Design one corner leg for a machine stand 670 mm high. Its two outer faces each lean out 6 degrees. Measure down each face from the stand's top, and in from the corner line where the faces meet.

- Braces lie against the inside of both faces. Each face takes M8 carriage bolts at (in, down) 61, 27; 40, 55; 36, 355; and 36, 388.
- A lifting handle's base, 31 mm wide, sits on the end face only. It has M6 screws at 34.8, 94 and 47.5, 215, and reaches from 84 to 225 down.
- A rubber foot, moulded to suit, pushes over the lower end, which stops about 11 mm above the floor.

The leg carries up to 500 N on an uneven floor. Lifting by the handle adds 225 N, acting 130 mm out from the face. It lives in a dusty, unheated workshop and ships unassembled. We need 1,500 a year.

The leg must hold two leaning faces at the right angle, back up the handle and pack flat with its fellows. One folded angle does this without welding. I use 1.9 mm S235 sheet, laser-cut, bent once and painted.

Because both faces lean 6 degrees, the bend is 89.4 degrees, not 90. The inside radius is 2 mm.

Each wall tapers from 89 mm at the top, where the bolts spread out, to 48 mm at the foot. At the handle's lower screw the wall is still 76 mm wide, so the whole base rests on metal. The handle's 29 N m, over the 121 mm between its screws, pulls with about 240 N, which the sheet takes easily.

The eight brace holes are 8.8 mm square, so the bolts can't turn while the buyer tightens the nuts. The two handle holes are round, 6.6 mm, and only in the end wall.

The model, in CadQuery:

```python
"""Front handle leg."""

from math import acos, atan, cos, degrees, radians, sin, tan
import cadquery as cq

SHEET = 1.9
RADIUS = 2  # inside the bends
HALF_W = 210
SPLAY = 6
LEAN = sin(radians(SPLAY))
LEG_TOP, LEG_FOOT = (89, 2), (48, 663)
TOP_BOLTS, LOW_BOLTS = [(61, 27), (40, 55)], [(36, 355), (36, 388)]
HANDLE_Y = 185
HANDLE_DOWN = 118
HANDLE_SCREWS = (24, -97)


def setback(t, angle=90):
    return (RADIUS + t) * tan(radians(angle / 2))


SIDE = cq.Plane(origin=(0, 0, 0), xDir=(1, 0, 0), normal=(0, -cos(radians(SPLAY)), LEAN))
HANDLE_HOLES = [(HALF_W - HANDLE_Y + (HANDLE_DOWN - v) * LEAN, HANDLE_DOWN - v) for v in HANDLE_SCREWS]


def on_leg(inset, down):
    return inset - down * LEAN, -down


side_d = 6.6

angle, inside = degrees(acos(LEAN ** 2)), cq.Workplane(SIDE).workplane(offset=-SHEET).plane
top, foot = (on_leg(setback(SHEET, angle) / cos(atan(LEAN)), down) for _, down in (LEG_TOP, LEG_FOOT))

# One wall, with square holes for the necks of the carriage bolts
wall = (
    cq.Workplane(inside)
    .polyline([top, foot, on_leg(*LEG_FOOT), on_leg(*LEG_TOP)])
    .close()
    .extrude(SHEET)
    .edges(cq.selectors.ParallelDirSelector(inside.zDir))
    .edges(">>X[1] or >>X[-1]")
    .fillet(2)
    .pushPoints([on_leg(*place) for place in TOP_BOLTS + LOW_BOLTS])
    .rect(8 + 0.8, 8 + 0.8)
    .cutBlind(SHEET)
)

handle_holes = (
    cq.Workplane(inside)
    .pushPoints([on_leg(*place) for place in HANDLE_HOLES])
    .circle(side_d / 2)
    .extrude(SHEET)
)

# The bend runs up the leg, from foot to top
a, b = inside.toWorldCoords(foot), inside.toWorldCoords(top)
along = b - a
bend = (
    cq.Workplane(cq.Plane(origin=a, xDir=along, normal=along.cross(inside.zDir)))
    .rect(along.Length, SHEET, centered=False)
    .revolve(angle, (0, -RADIUS), (-1, -RADIUS))
)

result = wall.cut(handle_holes).union(bend).union(wall.mirror((1, -1, 0)))
```
